A freezer door turns on two upright pins, one at its top and one at its bottom. One design should serve both places, which makes 4,000 a year.
- Each pin stands fixed and square in a steel hinge plate, 4.76 mm thick, with a reamed hole of 8 mm. The plates are zinc plated afterwards.
- It runs in a blind plastic bush in the door. The bore is 8.3 mm at the mouth and narrows evenly to 7.7 at 35 mm depth.
- The lower bush's collar rests on its plate and carries the door's weight. The upper bush's mouth is 5 mm from its plate.
- Above the door, the pin also passes a slot 9 mm wide.
- The door is lifted on to the upper pin by hand, and must not jump off the lower one.
- An iced door, pulled with 150 N at the handle and held at its middle, presses on the hinge side with 150 × 563 / 286 − 150 = 145 N. Take all of it on one pin.

Since the collar bears the weight, the pin only has to resist side load. It is 7.8 mm thick in the bush. If 145 N acts at the end of the cylindrical part, 19.2 from the plate, the root sees 145 × 19.2 / 46.6 = 60 MPa; S355 has ample reserve for the door's sag as well.

The pin reaches 32 from under its head. That puts 27 mm into the lower bush and 22 into the upper. The door can rise at most 5 mm, the gap between the upper collar and its plate, so it cannot leave the lower pin. Over the last 8 mm the pin tapers to 5, which helps the fitter find the bush.

The seat is 8.04 for a hole of 8, so the press fit holds the pin square while it is welded. A head 11 across and 3.5 high stops it at the right depth. All this is round, so it is turned from bar, in a steel that welds well.

The model, in FreeCAD:

```python
"""Hinge pin."""

import FreeCAD as App
import Part
from FreeCAD import Vector

HINGE_T = 4.76
PIN_D = 8
PIN_L = 32
PIN_HEAD, PIN_CHAMFER, PIN_TIGHT, PIN_PLAY = (11, 3.5), 1.5, 0.04, 0.2


def turned(*profile):
    points = [Vector(r, 0, z) for r, z in profile]
    face = Part.Face(Part.makePolygon(points + points[:1]))
    return face.revolve(Vector(0, 0, 0), Vector(0, 0, 1), 360)


PIN_PROFILE = [(0, -PIN_HEAD[1]), (PIN_HEAD[0] / 2 - PIN_CHAMFER, -PIN_HEAD[1]), (PIN_HEAD[0] / 2, PIN_CHAMFER - PIN_HEAD[1]), (PIN_HEAD[0] / 2, 0),
               ((PIN_D + PIN_TIGHT) / 2, 0), ((PIN_D + PIN_TIGHT) / 2, HINGE_T - 0.5), ((PIN_D - PIN_PLAY) / 2, HINGE_T),
               ((PIN_D - PIN_PLAY) / 2, PIN_L - 8), (PIN_D / 2 - 1.5, PIN_L), (0, PIN_L)]

result = turned(*PIN_PROFILE)
Part.show(result)
```
